- Job: catch solvent dripping from a valve and a pump in a bench instrument, show it to a sensor, then let it out at the front.
- Datum: x from the instrument's middle, y back from its front, z up from the bench.
- Drips fall between x = 3 and 157, from just behind the front edge to y = 63; at x = -2 to 5 also up to 10 inside the recess named below.
- Outlet: x = 37, y = 8, z = 9.5.
- Sensor at (56, 35): body 14 × 4, seated at z = 11, tips at z = 5.2. It must get wet before the outlet runs.
- Leak hose from the instrument above, 10.6 outside, comes down at (80, 11) and needs holding up to about z = 60.
- Steel floor above, underside z = 9, from y = 64.5 back; screws at x = -120, -20 and 98, y = 75.
- Power button, 20 × 7, passes the front at x = -138.5, z = 6.3.
- The front has a round recess, 126 wide and 32 deep.
- Room: x ±165.
- Water, methanol, acetonitrile. 3,000 a year.

Solvents and a shape full of slopes point to polypropylene, injection moulded; 3,000 a year pay for the tool.

The floor is about 2.2 mm thick. Up to x = 68 it falls to a valley at z = 6, y = 30. The hose's holder joins the front wall, so drips from the right must pass behind it. With the floor beside it at z = 8, about 0.4 ml would gather there, 2 mm deep, before any passed behind the holder at z = 10.15, and a small leak from the pump might go unseen. So the floor lies higher there: its front edge rises from z = 11.2 at the holder to 13.3 at x = 157, and it falls by 2° toward the rear, to 10.7 at the holder's rear right corner. Behind the holder it falls on to 10.3, so drips from the right run left round the holder toward the sensor. The sensor's well goes down to z = 4.6, the lowest point. The outlet's 4.4 mm bore spills 2.4 mm above the sensor's tips, so a leak is seen before it leaves.

Banks at the rear turn drips forwards. A sloping lip reaches into the front recess and drains back into the pan. Drips fall on it from x = -2 on, so the basin starts at x = -3. If it started at x = 2.4, drips from the 4.4 mm left of that would end on the pan's level top, and could run astray. The hose stands in a square holder up to z = 61, whose front left corner is open for the outflow.

Three 7 mm bosses with 2.4 mm holes take thread-forming screws. A notch in the rear edge, in line with the button's opening, lets the pan slide in over the button. Two skids end 0.5 mm above the bench, so the instrument stands on its feet.

CAD program (build123d, mm):

```python
"""Leak pan."""

from functools import cache
from build123d import *

HALF = 163
WALL, DRAFT, SHUT_OFF = 2.5, 1, 3  # the steeper draft is for openings at which the mould's halves shut on each other
RECESS_HALF, RECESS_DEPTH = 63, 32
RECESS_R = (RECESS_HALF**2 + RECESS_DEPTH**2) / (2 * RECESS_DEPTH)
PANEL_OUT = 172.5
PAN_Z, PAN_DEPTH, PAN_SKID = (1, 15), 63.5, 0.5  # its skids stay clear of the bench
PAN_SCREWS = [(x, 75) for x in (-120, -20, 98)]
PAN_FACET, PAN_SIDE_SLOT = [(73, 7.5), (74.5, 11.1), (160, 13.7)], (161.6, 12)  # from the hose's holder on, the floor rises toward the right rim
PAN_SLOTS, LABELS_X, LABEL_Z = (94, 137.5), [(97.5, 149.5), (-126.5, -115.5)], (3.3, 11.8)
DRIP_LIP, DRIP_LIP_Z, ARC_PANEL = [(-2.5, 21.5), (5.5, 21.5), (23, 31), (-2.5, 35)], 11.6, (20, 32.5, 11.5)
SPOUT_X, SPOUT_Z, SPOUT_TIP = 37, 9.5, 8
HOLDER, HOLDER_TOP = (80, 11), 61
LEAK_AT = (56, 35)
LEAK_SEAT = 11
LEAK_WELL = 4.6
SUMP_VALLEY = (30, 6)
BUTTON_X = -138.5
BUTTON_Z = 6.3
BUTTON_W = 20
BUTTON_H = 7
SHEET = 1
FLOOR = 10
FEET = [(x, 400) for x in (-137.5, 137.5)]
WAYS = {"+X": (1, 0, 0), "-X": (-1, 0, 0), "+Y": (0, 1, 0), "-Y": (0, -1, 0), "+Z": (0, 0, 1), "-Z": (0, 0, -1)}


def place(at, way="+Z", turn=0):
    """A location at a point, with its z axis along a way, turned about it."""
    z = Vector(WAYS.get(way, way)).normalized()
    x = Vector(0, 1, 0) if abs(z.X) > 0.99 else Vector(1, 0, 0) - z * z.X
    return Plane(Vector(at), x_dir=x, z_dir=z).location * Rot(0, 0, turn)


def shifted(points, by):
    return [(u + by[0], v + by[1]) for u, v in points]


def rect(u0, u1, v0, v1, r=0):
    with BuildSketch() as s:
        with Locations(((u0 + u1) / 2, (v0 + v1) / 2)):
            RectangleRounded(abs(u1 - u0), abs(v1 - v0), r) if r else Rectangle(abs(u1 - u0), abs(v1 - v0))
    return s.sketch


def rects(w, h, centres, r=0):
    with BuildSketch() as s:
        with Locations(*centres):
            RectangleRounded(w, h, r) if r else Rectangle(w, h)
    return s.sketch


def discs(d, centres=((0, 0),)):
    with BuildSketch() as s:
        with Locations(*centres):
            Circle(d / 2)
    return s.sketch


def outline(*corners):
    """A polygon; a corner (u, v, r) is rounded."""
    points = [c[:2] for c in corners]
    area = sum(a[0] * b[1] - a[1] * b[0] for a, b in zip(points, points[1:] + points[:1]))
    with BuildSketch() as s:
        Polygon(*(points if area > 0 else points[::-1]), align=None)
        for u, v, r in (c for c in corners if len(c) > 2):
            fillet(s.vertices().sort_by_distance((u, v, 0))[0], r)
    return s.sketch


def pad(sketch, axis, start, end, draft=0, mode=Mode.ADD):
    """Extrudes a sketch of (y, z), (x, z) or (x, y) along X, Y or Z; with draft it narrows on its way."""
    plane = {"X": Plane.YZ.offset(start), "Y": Plane.XZ.offset(-start), "Z": Plane.XY.offset(start)}[axis]
    way = Vector(WAYS[("+" if end > start else "-") + axis])
    if not draft:
        return extrude(plane * sketch, amount=abs(end - start), dir=way, mode=mode)
    prisms = [Solid.extrude(face, way * abs(end - start)) for face in (plane * sketch).faces()]
    sides = lambda prism: [f for f in prism.faces() if abs(f.normal_at().dot(way)) < 1e-6]
    return add([prism.draft(sides(prism), Plane(plane.origin, z_dir=way), draft) for prism in prisms], mode=mode)


def pocket(sketch, axis, start, end, draft=0):
    return pad(sketch, axis, start, end, draft, Mode.SUBTRACT)


def turned(*profile, at=Location(), mode=Mode.ADD):
    """Revolves a closed profile of (diameter, z) about the z axis of a location."""
    section = Plane.XZ * outline(*[(p[0] / 2, *p[1:]) for p in profile])
    add(Solid.revolve(section.face(), 360, Axis.Z).moved(at), mode=mode)


def plan(inset, back, x0=-PANEL_OUT, x1=PANEL_OUT):
    """The module's outline from above, with the recess in its front."""
    with BuildSketch() as s:
        add(rect(-HALF + inset, HALF - inset, inset, back - inset, max(2.5 - inset, 1)))
        add(discs(2 * (RECESS_R + inset), [(0, RECESS_DEPTH - RECESS_R)]), mode=Mode.SUBTRACT)
        add(rect(x0, x1, -1, back + 1), mode=Mode.INTERSECT)
    return s.sketch


def basin(sketch, floor, up, side=None):
    """What a mould half takes out of the pan above, or below, a floor line of (y, z); a side line of (x, z) adds a facet that falls toward the rear."""
    with BuildPart() as ground:
        pad(outline((-5, floor[0][1]), *floor, (70, floor[-1][1]), (70, -5), (-5, -5)), "X", -170, 170)
        if side:
            pad(outline(*side, (side[-1][0], -5), (side[0][0], -5)), "Y", -5, 70, 2)  # the draft leads drips round the hose's holder
    with BuildPart() as p:
        pad(sketch, "Z", 15 if up else 0.5, 2 if up else 28, DRAFT)
        if up:
            pad(sketch, "Z", 15, 40, -DRAFT)
        add(ground.part, mode=Mode.SUBTRACT if up else Mode.INTERSECT)
    return p.part


def button_way():
    """The notch by which the pan slides over the power button."""
    return rects(BUTTON_W + 2, 5, [(BUTTON_X, PAN_DEPTH - 1.5)])


def drip_lip():
    """Reaches into the front recess, where drips fall too; its top falls toward the rear."""
    (front, back), top = (DRIP_LIP[0][1], DRIP_LIP[-1][1]), PAN_Z[1]
    with BuildPart() as p:
        pad(outline(*DRIP_LIP), "Z", DRIP_LIP_Z - 1, top + 1, DRAFT)
        pad(outline((front - 1, DRIP_LIP_Z + 0.4), (back, DRIP_LIP_Z), (back, top + 0.1), (front - 1, top + 0.5)), "X", -10, 30, mode=Mode.INTERSECT)
    return p.part


@cache
def make_leak_pan():
    low, top = PAN_Z
    sump, slope = [(4, 7.2), SUMP_VALLEY, (47, 7.2, 6), (62, 20)], [(4, 8), (45, 14, 10), (62, 27)]
    under_sump, under_slope = [(4.8, 5), (SUMP_VALLEY[0], SUMP_VALLEY[1] - 2.2), (47.8, 5, 8), (58, 13.7)], [(4.8, 5.8), (45.8, 11.8, 12), (58, 21.1)]
    with BuildPart() as p:
        pad(plan(0, PAN_DEPTH), "Z", low, top - 2, DRAFT)
        pad(plan(1.5, PAN_DEPTH + 1.2) & rect(-HALF, HALF, 0, PAN_DEPTH - 0.25), "Z", top - 2, top)
        for x0, x1, bank in ((-5.4, 69, 21), (66, 159.5, 28)):
            with BuildPart(mode=Mode.PRIVATE) as rear:
                pad(rect(x0, x1, 40, PAN_DEPTH - 0.25), "Z", top, bank, DRAFT)
                pad(outline((43, top), (60, bank + 0.5), (66, bank + 0.5), (66, top)), "X", x0 - 1, x1 + 1, mode=Mode.INTERSECT)
            add(rear.part)
        add(basin(plan(3.6, PAN_DEPTH + 1.2, -3, 68), sump, True), mode=Mode.SUBTRACT)  # takes the drip lip's whole width
        add(basin(plan(3.6, PAN_DEPTH + 1.2, 67, 157), slope, True, PAN_FACET), mode=Mode.SUBTRACT)
        pad(rects(15.4, 15.4, [HOLDER], 1.5), "Z", 8, HOLDER_TOP, 0.5)  # holder of the leak hose
        pad(rects(6, 2, [(HOLDER[0] - 10, HOLDER[1] + 3)]), "Z", 6, 39, 0.5)
        pad(rects(18, 8, [LEAK_AT], 1), "Z", SUMP_VALLEY[1] - 0.5, 14, DRAFT)
        pocket(rects(12, 12, [HOLDER], 1) + rects(12, 6, [(HOLDER[0] - 4, HOLDER[1] - 6)]), "Z", HOLDER_TOP + 0.1, top + 0.2, 0.5)
        pocket(rects(11.1, 11.1, [HOLDER], 0.6) + rects(6, 4.4, [(HOLDER[0] - 6.5, HOLDER[1] - 5.7)]), "Z", top + 0.3, 11, 0.5)
        pocket(plan(WALL, PAN_DEPTH, -HALF, -5.2), "Z", low - 0.5, top - WALL, DRAFT)
        add(basin(plan(WALL, PAN_DEPTH, -3.2, 70.4), under_sump, False), mode=Mode.SUBTRACT)
        add(basin(plan(WALL, PAN_DEPTH, 69.6, 157.4), under_slope, False, shifted(PAN_FACET, (0, -2.2))), mode=Mode.SUBTRACT)
        pad(rects(14, 12, [(LEAK_AT[0], LEAK_AT[1] - 2.5)], 2), "Z", LEAK_WELL + 0.6, LEAK_WELL - 1.8, DRAFT)
        pocket(rects(14, 4, [LEAK_AT]), "Z", 14.1, LEAK_SEAT)
        pocket(rects(11, 3, [LEAK_AT]) + rects(3, 7, [(LEAK_AT[0], LEAK_AT[1] - 3)]), "Z", 14.1, LEAK_WELL, DRAFT)
        pocket(plan(WALL, PAN_DEPTH, 156), "Z", low - 0.5, 5.5, DRAFT)
        pocket(rect(159.2, HALF - WALL - 0.1, 4, PAN_DEPTH - 4), "Z", 5, top - WALL - 0.5, DRAFT)
        for x, y in PAN_SCREWS:
            pad(rect(x - 1.2, x + 1.2, PAN_DEPTH - 1.5, y), "Z", low, FLOOR - SHEET, DRAFT)
        pad(discs(7, PAN_SCREWS), "Z", low, FLOOR - SHEET, DRAFT)
        pocket(discs(2.4, PAN_SCREWS), "Z", FLOOR - SHEET, low, 0.5)
        pad(rects(20, 1.8, [(x, 1.3) for x, y in FEET]), "Z", low, PAN_SKID)
        turned((0, 0), (6.2, 0), (6.4, 3), (7.6, 3.6), (7.9, 17.5), (0, 17.5), at=place((SPOUT_X, SPOUT_TIP, SPOUT_Z), "+Y"))  # no neck behind its collar
        pocket(discs(4.4, [(SPOUT_X, SPOUT_Z)]), "Y", SPOUT_TIP, SPOUT_TIP + 20.5, DRAFT)
        pocket(rects(BUTTON_W + 0.5, BUTTON_H + 0.5, [(BUTTON_X, BUTTON_Z)]), "Y", -0.1, WALL + 0.3)
        pocket(button_way(), "Z", low - 0.1, BUTTON_Z + BUTTON_H / 2 + 0.5, SHUT_OFF)
        for label in LABELS_X:
            pocket(rect(*label, *LABEL_Z), "Y", -1, 0.5)
        with BuildPart(mode=Mode.PRIVATE) as recess:  # in the arc, beside the spout
            pad(discs(2 * (RECESS_R + 0.8), [(0, RECESS_DEPTH - RECESS_R)]), "Z", low - 1, ARC_PANEL[2], -DRAFT)
            pad(rect(*ARC_PANEL[:2], 0, PAN_DEPTH), "Z", low - 1, top, mode=Mode.INTERSECT)
        add(recess.part, mode=Mode.SUBTRACT)
        add(drip_lip())
        pad(rect(HOLDER[0] - 14, HOLDER[0], 1.7, 3.4), "Z", top - 0.1, top + 2, DRAFT)  # keeps the hose's outflow in the pan
        pocket(rects(8, 1, [(x, 1.4) for x in PAN_SLOTS]) + rects(1, 8, [PAN_SIDE_SLOT]), "Z", top + 1, top - 1)
    return p.part


result = make_leak_pan()
```
